A loader's two lift cylinders stand on one long 40 mm pin that runs right across the front frame. Between the frame's side plates, whose inner faces are 290 mm apart, we want a cross member round that pin.

Each cylinder pushes with up to 59 kN, nearly upright when the boom is high, acting 92 mm outside the middle of its side plate. Both push together, so both plates want to bend inward or outward alike. The cross member should take that bending. A 25 mm upright post stands at mid-width and is cut to fit round your part. The pin is held by an M10 bolt passing vertically through it, 45 mm to one side of the middle. The pin must slide in freely after welding. 200 a year, outdoors.

Since the two moments are equal and opposite, a stiff tube from plate to plate lets them cancel in itself. Each is 59 kN x 92 mm, about 5.4 kNm.

I take thick-walled S355 tube, 70 mm outside and 44 inside. The full section sees about 190 MPa. The weak place is the 11 mm cross-bolt hole, which cuts the top and bottom fibres where bending is worst: there it is about 250 MPa, against a yield of 355. That counts nothing for the pin or the side plates, which also help.

The 44 mm bore leaves 2 mm all round the pin, so weld distortion can't grip it. The tube is sawn square to 290 mm, drilled once and welded to both plates and the post. No turning is needed, since nothing runs on it.

The model, in FreeCAD:

```python
"""Foot tube. Joins the lift cylinders' feet, so that their moments cancel.

Drawn along z from one end, so the frame's middle is at z = 145; x points up in the frame."""

import FreeCAD as App
import Part
from FreeCAD import Vector

TOWER_X = 145
FRAME_TUBE_D = 70
PIN_TUBE_BORE = 44
CROSS_BOLT_X = 45
CLEAR = {4: 4.5, 6: 6.6, 8: 9, 10: 11, 12: 13.5, 16: 17.5, 20: 22}
THROUGH = 3000


def ring(d, bore, length):
    """A sleeve along z."""
    return Part.makeCylinder(d / 2, length).cut(Part.makeCylinder(bore / 2, length))


d = FRAME_TUBE_D

part = ring(d, PIN_TUBE_BORE, 2 * TOWER_X)
part = part.cut(Part.makeCylinder(CLEAR[10] / 2, THROUGH,
                                  Vector(-THROUGH / 2, 0, TOWER_X + CROSS_BOLT_X),
                                  Vector(1, 0, 0)))

result = part
Part.show(result)
```
